This is the fixed ring of a large ball bearing in a sun-tracking drive. Zero is its back face, which sits on a hub with a 431.8 bore and a spigot 439.85 wide and 4 high.

Bolts come from the back: 35 M20 on 466.7 mm, every 10° except 0°, and four M10 at radius 245, at 45°, 135°, 225° and 315°. Sixty 25 mm balls run on a 525.5 circle at height 34, and the outer ring's bore is 528.5. The balls go in after the rings are nested, through a radial way at 0° that a 29.96 plug with an O-ring then closes. A 10 x 55 dowel from the back, at radius 233.35, locks the plug. A seal lip rubs on the front face, at height 66 and radius 251.

Worst loads, each alone, are 203 kN m of tilt, 1,598 kN axial and 640 kN radial. The bore is open to rain, and two M10 x 1 nipples there, at 155° and 335°, feed the balls. Build rate is 1,200 a year.

Hard balls on one side and M20 threads on the other decide this ring. I turn it from a quenched and tempered rolled ring of 42CrMo4, drill it while it is soft, then induction harden and grind the raceway.

The groove is a pointed arch of 13 mm radius with its centres offset 0.34, so a 25 mm ball touches at about 45° and one row takes tilt, axial and radial load. Its bottom lies 6.7 mm from the threads. That leaves tough steel behind a case about 4 deep.

The filling hole is 30 wide and sits in the free bolt place, since between two bolts it would cut their threads. The raceway is ground 0.1 deeper there and runs out about 40 to each side, so balls cross the soft plug without a step. The hole's mouth is countersunk to 34 to lead in the plug's O-ring. A groove in the back face takes a 3 mm O-ring against the hub.

CAD program (CadQuery, mm):

```python
"""Inner ring. Z counts from the hub's far face, so the ring's back face lies at HUB_H, 54.5."""

import math
import cadquery as cq

BORE_R = 431.8 / 2
BOLTS, BOLT_THREAD = 36, 40  # M20, ISO 261
FIXED_BOLT_R = 466.7 / 2  # the filling plug takes one of the 36 places
PITCHES = {6: 1, 10: 1.5, 12: 1.75, 20: 2.5}
EDGE, BREAK = 1, 0.5  # chamfers; the break on other cut edges that a hand meets
HUB_H = 54.5
REGISTER_R = 220
RETAIN_R = 245
RETAIN_ANGLES = (45, 135, 225, 315)
RETAIN_THREAD = 15
RING_W, RACE_R, RING_GAP = 66, 525.5 / 2, 3
GEAR_Z = HUB_H + 2
PLATE_Z = GEAR_Z + RING_W
INNER_R, OUTER_R = RACE_R - RING_GAP / 2, RACE_R + RING_GAP / 2
BALL_Z = (HUB_H + PLATE_Z) / 2
ARCH_R, ARCH_OFFSET = 13, 0.34  # pointed arch: four contacts at 45 degrees
DIP, DIP_OFFSET = 0.1, 8  # ground off centre, the raceway dips over the soft plug and runs out 40 to each side
PLUG_HOLE, PLUG_MOUTH, PLUG_MOUTH_R = 30, 34, BORE_R - 0.7  # countersunk for the O-ring
PIN_REAM = 9.99
PIN_HOLE = 57
RECESS_DEEP = 4.5
HUB_ORING = (510, 3)
HUB_ORING_DEEP = 2.4
GLAND = 1.36  # a groove's width, in cords
NIPPLE_THREAD = 8
GREASE_WAY = 4
RACE_NIPPLES, RACE_NIPPLE_R = (155, 335), BORE_R - 0.1  # taper threads straight into the bore
BOLT_ANGLES = [360 * k / BOLTS for k in range(BOLTS)]


def polar(r, angle):
    return r * math.cos(math.radians(angle)), r * math.sin(math.radians(angle))


def circle_of(r, angles, z):
    return cq.Workplane("XY", origin=(0, 0, z)).pushPoints([polar(r, a) for a in angles])


def drill(seats, d, deep):
    return seats.circle(d / 2).extrude(deep, combine=False)


def tap(seats, d, deep, pitch=None):
    """A blind thread, drilled three pitches deeper."""
    pitch = pitch or PITCHES[d]
    return drill(seats, d, deep).union(drill(seats, d - pitch, deep + 3 * pitch))


def hub_gland():
    bore, cord = HUB_ORING
    return [((bore + cord + way * GLAND * cord) / 2, HUB_H + up * HUB_ORING_DEEP) for way, up in ((-1, -1), (1, -1), (1, 1), (-1, 1))]


def turned(points, plane="XZ"):
    return cq.Workplane(plane).polyline(points).close().revolve(360, (0, 0, 0), (0, 1, 0))


def raceway(shift=0):
    """A pointed arch that opens outward, turned about the axis."""
    middle = RACE_R + ARCH_OFFSET + shift
    half = math.sqrt(ARCH_R**2 - ARCH_OFFSET**2)
    rise = ARCH_R - ARCH_OFFSET
    return (
        cq.Workplane("YZ")
        .moveTo(middle - half, BALL_Z)
        .threePointArc((middle, BALL_Z - rise), (middle + half, BALL_Z))
        .threePointArc((middle, BALL_Z + rise), (middle - half, BALL_Z))
        .close()
        .revolve(360, (0, 0, 0), (0, 1, 0))
    )


def race_dip():
    """The sweep of the wheel that relieves ring and plug together."""
    return raceway(DIP_OFFSET - DIP).translate((-DIP_OFFSET, 0, 0))


top, recess = HUB_H + RING_W, HUB_H + RECESS_DEEP
section = [
    (REGISTER_R + EDGE, HUB_H),
    (INNER_R - EDGE, HUB_H),
    (INNER_R, HUB_H + EDGE),
    (INNER_R, top - EDGE),
    (INNER_R - EDGE, top),
    (BORE_R + EDGE, top),
    (BORE_R, top - EDGE),
    (BORE_R, recess + BREAK),
    (BORE_R + BREAK, recess),
    (REGISTER_R, recess),
    (REGISTER_R, HUB_H + EDGE),
]

ring = turned(section, "YZ").cut(raceway()).cut(race_dip()).cut(turned(hub_gland()))
ring = ring.cut(tap(circle_of(FIXED_BOLT_R, BOLT_ANGLES[1:], HUB_H), 20, BOLT_THREAD))
ring = ring.cut(tap(circle_of(RETAIN_R, RETAIN_ANGLES, HUB_H), 10, RETAIN_THREAD))

# filling plug
ring = ring.cut(drill(cq.Workplane("YZ", origin=(OUTER_R, 0, BALL_Z)), PLUG_HOLE, -RING_W))
lead_in = cq.Solid.makeCone(
    PLUG_MOUTH / 2,
    PLUG_HOLE / 2,
    (PLUG_MOUTH - PLUG_HOLE) / 2,
    pnt=cq.Vector(PLUG_MOUTH_R, 0, BALL_Z),
    dir=cq.Vector(1, 0, 0),
)
ring = ring.cut(cq.Workplane(obj=lead_in))
ring = ring.cut(drill(circle_of(FIXED_BOLT_R, [0], HUB_H), PIN_REAM, PIN_HOLE))

# grease nipples
for angle in RACE_NIPPLES:
    seat = cq.Workplane(
        cq.Plane(
            origin=(*polar(RACE_NIPPLE_R, angle), BALL_Z),
            xDir=(0, 0, 1),
            normal=(*polar(1, angle), 0),
        )
    )
    ring = ring.cut(tap(seat, 10, NIPPLE_THREAD, 1))
    ring = ring.cut(drill(seat, GREASE_WAY, RACE_R - RACE_NIPPLE_R))

result = ring
```
